One ring has to seal the piston of a double-acting cylinder against air from either side, at up to 10 bar.

It lives in a groove 32 mm in diameter at the root and 4 mm wide, in a piston 39.4 mm in diameter. The bore is 40 mm, anodised and smooth. The piston is one piece, so the ring is stretched over its rim. At assembly it also enters the bore through a 30° cone.

It travels 25 mm at up to 500 mm/s, on assembly grease, from -20 to 80 °C. Friction should stay low, since it comes straight off the cylinder's push. PTFE is excluded. We need 5,000 a year.

Two lips back to back, on one solid foot, let the air on each side press its own lip against the bore. Friction then follows pressure, and the squeeze can stay at 0.3 mm: on the piston, the lips measure 40.6 mm. Between them the ring stands 0.2 mm off the bore.

The foot is 3.6 mm wide in the 4 mm groove. The lips together span only 3.3 mm, so they end inside the foot's width and the groove's walls don't pinch them. Two small beads under the foot, 1.8 mm apart, seal on the groove's root. They measure 31.4 mm, so the ring grips the 32 mm root by its stretch.

That stretch carries lips and waist out by about 0.25 mm. A ring moulded to its fitted size comes to 41.1 mm at the lips, with 0.55 mm of squeeze and more friction than intended, and its waist loses its clearance. So both are moulded 0.25 mm further in, to free diameters of 40.1 mm at the lips and 39.1 mm at the waist.

Each sealing edge sits 0.3 mm back from the lip's end, behind a 30° chamfer that helps it into the bore.

Polyurethane stretches over the rim and resists wear. It is injection moulded through a diaphragm on the side of the foot, then trimmed; the mould parts there and in the waist. Lips and beads stay free of gate and flash.

The part in build123d (millimetres):

```python
"""Piston seal. Two lips back to back, each spread by the air on its side, on a solid foot with two beads; Z = 0 in the web"""

import math
from build123d import *

BORE = 40
SEAL_GROOVE_D = 32
LIP_SQUEEZE = 0.3  # overlap of each fitted lip with the bore, and of each bead as drawn with the groove's root
LIP_RELIEF = 0.2  # the fitted waist stands this far off the bore, and the foot is drawn this far off the groove's root
STRETCH = 0.25  # the groove's root carries lips and waist out by this much, so they are drawn further in
LIP_LEAD = 0.3  # each sealing edge stands back from the end of its lip, behind a chamfer
LIP_TIP = 0.6
PISTON_SEAL_W, PISTON_SEAL_FOOT, PISTON_SEAL_WEB = 3.6, 1.4, 0.9
PISTON_LIP_T, PISTON_LIP_W = 0.8, 3.3  # at the root; over both lips, which end inside the foot's width
FOOT_BEAD_SPACING, FOOT_BEAD_W = 1.8, 0.3
LEAD_ANGLE = 30  # of the lips' chamfers, as of the cone into the bore
LEAD = math.tan(math.radians(LEAD_ANGLE))


def half_section(points):
    """A closed outline of (radius, z) in the XZ plane, to be revolved about Z."""
    with BuildSketch(Plane.XZ) as section:
        with BuildLine():
            Polyline(*points, close=True)
        make_face()
    return section.sketch


bead, foot = SEAL_GROOVE_D / 2 - LIP_SQUEEZE, SEAL_GROOVE_D / 2 + LIP_RELIEF
bore = BORE / 2 - STRETCH  # where the bore lies for the free ring
edge, waist = bore + LIP_SQUEEZE, bore - LIP_RELIEF
face, web, end = PISTON_SEAL_W / 2, PISTON_SEAL_WEB / 2, PISTON_LIP_W / 2
tip = edge - LIP_LEAD * LEAD
with BuildPart() as seal:
    revolve(half_section([
        (foot, 0), (waist, 0), (edge, end - LIP_LEAD), (tip, end), (tip - LIP_TIP, end), (bore - PISTON_LIP_T, web),
        (foot + PISTON_SEAL_FOOT + LIP_RELIEF, web), (foot + PISTON_SEAL_FOOT, face), (foot, face),
        (bead, (FOOT_BEAD_SPACING + FOOT_BEAD_W) / 2), (bead, (FOOT_BEAD_SPACING - FOOT_BEAD_W) / 2)]), Axis.Z)
    mirror(about=Plane.XY)

result = seal.part
```
